- Job: carry an air cylinder on a manifold at up to 290 °C, pass little heat, and give way as the manifold grows.
- Heights count from the manifold face. A ring boss there is 20.9 mm outside, 16 mm inside and 0.4 mm high; the disc must centre on it.
- Two M4 threads on a 24 mm circle take ISO 4762 screws, heads 7 mm across and 4 mm high.
- The cylinder's housing stands with its nose at 2.5 mm, flat from 49 to 53 mm diameter. Its socket is 47 mm across and ends at 13.5 mm.
- An M4 x 6 cone-point screw comes in through the housing, its axis at 6.5 mm. Its tip reaches in to 21.9 mm from the axis, and it must pull the housing down.
- A 15 mm rod passes through the middle.
- Growth squeezes the stack by up to 0.07 mm; the force must stay under 10 kN.
- Needed: 1,500 a year.

Three demands meet here: centring, insulation and springiness. A raised ring, 28.5 by 21 mm, is the only face that rests on the manifold, and its recess is the register on the boss.

The housing bears on the 51 mm rim. Between ring and rim, a trench from 31 to 43 mm diameter leaves a 1.3 mm web that bends as the manifold grows. I estimate 8.9 kN and 630 MPa at full squeeze, to be tested. So the disc is stainless 420, turned, milled and hardened to 46 HRC, then ground on ring, shoulder and spigot.

The spigot is 46.9 mm across. At 43 mm the trench wall would just meet the apex of the screw's seat, 21.5 mm out, so a flat at 19.5 mm leaves 2 mm of steel behind it. The seat lies at 6.3 mm, 0.2 mm below the screw's axis, so the cone draws the housing down.

The total height of 9 mm leaves 4.5 mm for the 4 mm screw heads.

The part in FreeCAD (millimetres):

```python
"""End disc."""

import math

import FreeCAD as App
import Part
from FreeCAD import Vector

EDGE = 0.3
LEAD = 0.5
DISC_D, DISC_T, DISC_EDGE_R = 51, 2, 0.4
DISC_H = 9  # with ring and spigot
DISC_BORE_D = 16
PAD_ROOT_D, PAD_D, PAD_H = 30, 28.5, 0.5  # the only ring that touches the hot manifold
PAD_BORE_D = 21  # register: it centres the actuator on the manifold's ring boss round the pin bushing, 20.9 by 16 and 0.4 high
BOLT_HOLE_D, BOLT_CIRCLE_D, BOLTS = 5, 24, 2  # for ISO 4762 M4 screws; the disc fits either way round
SOCKET_D = 47  # in the housing, over the disc's spigot
SPIGOT_PLAY = 0.1  # room for the spigot to spread as the disc warms and dishes
SPIGOT_D = SOCKET_D - SPIGOT_PLAY
SPIGOT_ROOT_R = 0.8
WEB_INNER_D, WEB_OUTER_D = 31, 43  # the trench between the screws' seats and the spigot
WEB_T, WEB_R = 1.3, 1.5  # the web gives 0.07 under the highest preload
WEB_Z = PAD_H + WEB_T
SHOULDER_Z = PAD_H + DISC_T
SET_D = 4
SET_L = 6
SET_TIP_D = 0.4
SET_Z = 4  # behind the housing's nose
SET_PROUD = 0.4
SEAT_DRAW = 0.2  # the seat lies so much nearer the manifold, so that the cone bears on its upper flank
SEAT_BACK_X, SEAT_BACK_R = 19.5, 2  # a flat in the trench, and its corners; it leaves a thick wall behind the blind seat
SEAT_Z = SHOULDER_Z + SET_Z - SEAT_DRAW
BODY_D = 55
SEAT_APEX_R = BODY_D / 2 + SET_PROUD - SET_L - SET_TIP_D / 2 - SEAT_DRAW  # the set screw's cone seat in the spigot


def rim(piece, d, z):
    """The circular edges of diameter d at height z."""
    circles = [e for e in piece.Edges if isinstance(e.Curve, Part.Circle)]
    return [e for e in circles if abs(e.Curve.Radius - d / 2) < 1e-4 and abs(e.Curve.Center.z - z) < 1e-4]


profile = [(DISC_BORE_D / 2, PAD_H), (PAD_BORE_D / 2, PAD_H), (PAD_BORE_D / 2, 0), (PAD_D / 2, 0),
           (PAD_ROOT_D / 2, PAD_H), (DISC_D / 2, PAD_H), (DISC_D / 2, SHOULDER_Z), (SPIGOT_D / 2, SHOULDER_Z),
           (SPIGOT_D / 2, DISC_H), (DISC_BORE_D / 2, DISC_H)]
points = [Vector(x, 0, z) for x, z in profile]
disc = Part.Face(Part.makePolygon(points + points[:1])).revolve(Vector(0, 0, 0), Vector(0, 0, 1), 360)
disc = disc.makeFillet(DISC_EDGE_R, rim(disc, DISC_D, PAD_H))
disc = disc.makeFillet(SPIGOT_ROOT_R, rim(disc, SPIGOT_D, SHOULDER_Z))
disc = disc.makeChamfer(LEAD, rim(disc, SPIGOT_D, DISC_H))
disc = disc.makeChamfer(EDGE, rim(disc, DISC_BORE_D, DISC_H))

# the trench's outline: a circle with a flat, and rounded corners between them
web_r = WEB_OUTER_D / 2
corner_x = SEAT_BACK_X - SEAT_BACK_R
corner_y = math.sqrt((web_r - SEAT_BACK_R) ** 2 - corner_x ** 2)
corner_angle = math.atan2(corner_y, corner_x)
arc_x, arc_y = web_r * math.cos(corner_angle), web_r * math.sin(corner_angle)
mid_x = corner_x + SEAT_BACK_R * math.cos(corner_angle / 2)
mid_y = corner_y + SEAT_BACK_R * math.sin(corner_angle / 2)
flat_low, flat_high = Vector(SEAT_BACK_X, -corner_y, WEB_Z), Vector(SEAT_BACK_X, corner_y, WEB_Z)
arc_low, arc_high = Vector(arc_x, -arc_y, WEB_Z), Vector(arc_x, arc_y, WEB_Z)
outline = Part.Wire([
    Part.LineSegment(flat_low, flat_high).toShape(),
    Part.Arc(flat_high, Vector(mid_x, mid_y, WEB_Z), arc_high).toShape(),
    Part.Arc(arc_high, Vector(-web_r, 0, WEB_Z), arc_low).toShape(),
    Part.Arc(arc_low, Vector(mid_x, -mid_y, WEB_Z), flat_low).toShape(),
])
trench = Part.Face(outline).extrude(Vector(0, 0, DISC_H))
trench = trench.cut(Part.makeCylinder(WEB_INNER_D / 2, DISC_H, Vector(0, 0, WEB_Z)))
disc = disc.cut(trench)
disc = disc.makeFillet(WEB_R, [e for e in disc.Edges if abs(e.CenterOfMass.z - WEB_Z) < 1e-4])

for i in range(BOLTS):
    angle = 2 * math.pi * i / BOLTS
    x, y = BOLT_CIRCLE_D / 2 * math.cos(angle), BOLT_CIRCLE_D / 2 * math.sin(angle)
    disc = disc.cut(Part.makeCylinder(BOLT_HOLE_D / 2, DISC_H, Vector(x, y, 0)))
    disc = disc.cut(Part.makeCone(BOLT_HOLE_D / 2, BOLT_HOLE_D / 2 + EDGE, EDGE, Vector(x, y, DISC_H - EDGE)))

disc = disc.cut(Part.makeCone(0, SET_D / 2, SET_D / 2, Vector(SEAT_APEX_R, 0, SEAT_Z), Vector(1, 0, 0)))

result = disc
Part.show(result)
```
